- Carries the pin by which two lift cylinders, one on each side, raise a box-shaped boom.
- Datum: the boom's middle plane and the pin's axis. Angles count from the line through the boom's end pins.
- Boom sides: 15 mm plates with outer faces at ±150 mm and 12 mm doublers outside them, holes about 140 mm.
- Pin: 79.8 mm diameter, right through. It has a blind hole of 16.5 mm, 6 mm deep, at 185 mm from the middle and +45°, by which it is to be locked.
- Cylinder eyes: centred at ±262 mm, 81 mm wide.
- Load: each cylinder pushes with up to 307 kN, along a line at -36° to -43°.
- Dust and rain. Quantity: 40 a year.

Each cylinder pushes about 113 mm outside the middle of its side plate and doubler: 307 kN x 0.113 m = 35 kNm. Two short bosses would pass that moment into the thin sides. One tube right through lets the two moments balance inside it.

It is turned from S355, which welds well to the boom. With 140 mm outside and an 80 mm bore it has 240,000 mm³ of section, so the stress is about 145 MPa.

The length is 440 mm. Its ends at ±220 mm stop 1.5 mm short of the cylinder eyes and support the pin close beside them. Both ends have 1 mm chamfers.

An M16 thread through the wall, 35 mm from one end, takes the bolt that locks the pin. At +45° it is nearly square to the push, close to the neutral axis, where a hole costs least strength.

The model, in build123d:

```python
"""Cross tube, drawn along Z from one end; the boom's middle plane lies at Z = 220."""

import math
from build123d import *

LEAD_IN = 1
CHEEK_IN, CHEEK_T = 170, 50
BIG_PIN = 80
SMALL_PIN = 70
BOSS_D = {BIG_PIN: 140, SMALL_PIN: 120}
LOCK_ANGLE = 45
LOCK_Z = 185
CHEEK_OUT = CHEEK_IN + CHEEK_T
UP, DOWN = (Align.CENTER, Align.CENTER, Align.MIN), (Align.CENTER, Align.CENTER, Align.MAX)


def polar(start, length, angle):
    return (start[0] + length * math.cos(math.radians(angle)), start[1] + length * math.sin(math.radians(angle)))


def aim(point, direction):
    return Location(Plane(origin=point, z_dir=direction))


def lock_hole(diameter, z=LOCK_Z):
    return Vector(*polar((0, 0), diameter / 2, LOCK_ANGLE), z), Vector(polar((0, 0), 1, LOCK_ANGLE))


def drill(point, out, diameter, depth):
    """A flat-bottomed hole into the face that looks along out."""
    with Locations(aim(point, out)):
        Cylinder(diameter / 2, depth, align=DOWN, mode=Mode.SUBTRACT)


def make_boss(outside, bore, length):
    with BuildPart() as boss:
        Cylinder(outside / 2, length, align=UP)
        Hole(bore / 2)
        chamfer(boss.edges().filter_by(GeomType.CIRCLE), LEAD_IN)
    return boss.part


with BuildPart() as tube:
    add(make_boss(BOSS_D[BIG_PIN], BIG_PIN, 2 * CHEEK_OUT))
    drill(*lock_hole(BOSS_D[BIG_PIN], CHEEK_OUT + LOCK_Z), 16, BIG_PIN / 2)

result = tube.part
```
